We need a cover for the back of a servo motor, over its encoder and a small circuit board. It must keep out hall dust and splashes of grease.

All distances run backward from the motor's rear face. That face has a recess of Ø83, 1.5 mm deep, an O-ring on a mean diameter of 96.5 mm, and four M3 threads on Ø88, on the motor's two centre lines. The board is Ø76 and its screw heads reach 33.1 mm. A fixed plate stands at 43 mm, and the fixing screws' 3 mm heads must fit in front of it. Four Ø14 posts on an 86 mm square pass alongside.

Two M8 panel sockets for switch leads face the leg's inner side, 13.5 mm either side of its centre line and 14 mm back. Their collars are Ø11 and their threaded ends 8 mm long. 180 a year.

A round cup suits the O-ring and the lathe, so this is turned from a 6061 slug and painted black. Moulding would need a tool that 180 a year can't repay.

The cup is 39 mm deep outside with a 3 mm floor. That leaves 2.9 mm behind the board's screw heads, and 1 mm between the cap's own screw heads and the plate. The bore is Ø80, 2 mm clear of the board all round. The rim is Ø104, wide enough to cover the O-ring and 1.8 mm clear of the posts; toward the back the cap steps down to Ø96. A short lip of Ø82.9 centres it in the motor's recess.

The four long screws run through the wall inside the O-ring, so they must be self-sealing ones. For the sockets I cut two flat Ø12 seats, 48 mm from the axis. The wall there is about 10 mm thick, enough for their 8 mm threads.

The part in CadQuery (millimetres):

```python
"""Rear cap. It stands on its outer back face at z = 0, and z rises toward the motor, whose rear face is at z = 39.

The values named _Z are heights along the leg, where the cap's back is at 46 and the motor's rear face at 85.
"""

import cadquery as cq

SLIP = 0.05
LEAD_IN = 0.5
CLEAR = {2.5: 2.9, 3: 3.4, 4: 4.5, 5: 5.5, 6: 6.6, 8: 9, 10: 10.5, 16: 18}
REAR_CAP_Z, REAR_STEP_Z, REAR_CAP_D, REAR_STEP_D = 46, 60, 104, 96
MOTOR_Z = 85
M8_Z = 71
M8_Y = 48
M8_SEAT = 12
REAR_CAP_BORE = 80
REAR_CAP_FLOOR = 3
REAR_CAP_PCD = 88
LIP_D = 83
LIP_H = 1.5
SLOT_X = 13.5

M8_SEATS = [(-SLOT_X, 0), (SLOT_X, 0)]

step, rim = REAR_STEP_Z - REAR_CAP_Z, MOTOR_Z - REAR_CAP_Z
lip = rim + LIP_H - 0.2
step_r, cap_r, lip_r, bore_r = REAR_STEP_D / 2, REAR_CAP_D / 2, LIP_D / 2 - SLIP, REAR_CAP_BORE / 2

cap = (
    cq.Workplane("XZ")
    .polyline([
        (0, 0),
        (step_r - 1, 0), (step_r, 1),
        (step_r, step),
        (cap_r - 1, step), (cap_r, step + 1),
        (cap_r, rim - LEAD_IN), (cap_r - LEAD_IN, rim),
        (lip_r, rim),
        (lip_r, lip - 0.3), (lip_r - 0.3, lip),
        (bore_r, lip),
        (bore_r, REAR_CAP_FLOOR),
        (0, REAR_CAP_FLOOR),
    ])
    .close()
    .revolve(360, (0, 0, 0), (0, 1, 0))
)

holes = cq.Workplane("XY").polarArray(REAR_CAP_PCD / 2, 0, 360, 4).circle(CLEAR[3] / 2).extrude(lip)

seat_plane = cq.Workplane("XZ", origin=(0, -M8_Y, M8_Z - REAR_CAP_Z))
seats = seat_plane.pushPoints(M8_SEATS).circle(M8_SEAT / 2).extrude(M8_SEAT)
m8_holes = seat_plane.pushPoints(M8_SEATS).circle(8 / 2).extrude(-M8_Y / 2)

result = cap.cut(holes).cut(seats).cut(m8_holes)
```
